A cleaning robot has two push buttons on top, and this part carries a finger's press down to two switches on a circuit board. Measured from the board's upper face and the midpoint between its two screws (2.9 mm, 38 mm apart), the switches stand 19 mm ahead and 15 mm behind; each is 5 mm tall, moves 0.25 mm, and has a lamp beside it. The top panel's face lies 13 mm above the board, with round holes of 21 mm at the front and 15 mm at the rear, and two bosses press down from above at the screws, ending 2 mm over the board. Buttons must return by themselves and not rattle. 100,000 a year.

Two loose buttons would need springs and guides, so both caps hang from one bar as a single PC moulding. The bar is 2 mm thick and is clamped between board and bosses by the same two screws.

Each cap hangs on two arms, 2 mm wide and 1 mm thick. A plunger 2.4 mm across ends 0.25 mm above its switch, so a click takes 0.5 mm. The shorter arms, about 5 mm free, then strain by roughly 0.7% at the root, which PC bears over many presses.

The caps measure 20 and 13.4 mm at the foot and taper by 1° a side, leaving 0.7 mm all round the front one and 1 mm round the rear one at the panel's face for their tilt. At the click the front cap leans about 0.4 mm there, but the rear one 0.6 mm. A rear cap of 14 mm would keep only 0.1 mm, less than the 0.2 mm of play at the screws, and might rub or stick. At 13.4 mm it keeps nearly 0.4 mm. They stand 0.3 mm above the panel so that a finger finds them. Inside they are hollow, with 1.5 mm walls and a 1.6 mm top, which leaves room for the lamp and avoids sink marks. A solid plunger would be 2.5 mm thick where it meets the top, and would leave a dimple in the middle of each cap, so it is a cross of 0.6 mm ribs, still 2.4 mm across. With their draft the ribs are 0.7 mm thick at the top and 1 mm where they cross, under two thirds of the top's thickness; ribs of 0.8 mm would come to 1.3 mm there.

The part in CadQuery (millimetres):

```python
"""Keys. Two caps on spring arms; z = 0 lies on the board's upper face, the front is -y, and the midpoint between the screws lies at y = -99."""

import math
import cadquery as cq

THIN = 2.0
DRAFT = 1.0
RIB_DRAFT = 0.5
CLEAR = 3.3
HEIGHT = 97
KEYS = [(-118, 20), (-84, 13.4)]
KEY_BAR_Y = -99
KEY_SCREW_X = 19
KEY_BOARD_Z = 82.4
BOARD_T = 1.6
TACT_H = 5
KEY_GAP = 0.25
SIDES = (1, -1)


def posts(places, width, length, tip, root, draft=RIB_DRAFT):
    """Bosses and ribs: true to the sketch at the tip, thicker at the root."""
    grow = 2 * (root - tip) * math.tan(math.radians(draft))
    return (
        cq.Workplane("XY", origin=(0, 0, root))
        .pushPoints(places)
        .rect(width + grow, length + grow)
        .extrude(tip - root, taper=draft)
    )


top = HEIGHT + 0.3 - KEY_BOARD_Z - BOARD_T
screws = [(s * KEY_SCREW_X, KEY_BAR_Y) for s in SIDES]

p = cq.Workplane("XY").center(0, KEY_BAR_Y).slot2D(2 * KEY_SCREW_X + 7.2, 7.2).extrude(THIN)

for y, d in KEYS:
    arms = (
        cq.Workplane("XY", origin=(0, 0, 1))
        .pushPoints([(s * 3, (y + KEY_BAR_Y) / 2) for s in SIDES])
        .rect(2, abs(y - KEY_BAR_Y))
        .extrude(THIN - 1)
    )
    cap = cq.Workplane("XY", origin=(0, y, 1)).circle(d / 2).extrude(top - 1, taper=DRAFT)
    p = p.union(arms).union(cap)

p = p.faces(">Z").edges().fillet(0.8)

for y, d in KEYS:
    p = p.cut(
        cq.Workplane("XY", origin=(0, y, 1)).circle((d - 3) / 2).extrude(top - 1.6 - 1, taper=DRAFT)
    )
    # plunger over a 6 x 6 tact switch, a cross so that the cap's face doesn't sink
    for width, length in ((2.4, 0.6), (0.6, 2.4)):
        p = p.union(posts([(0, y)], width, length, TACT_H + KEY_GAP, top - 1))

p = p.cut(cq.Workplane("XY").pushPoints(screws).circle(CLEAR / 2).extrude(THIN))

result = p
```
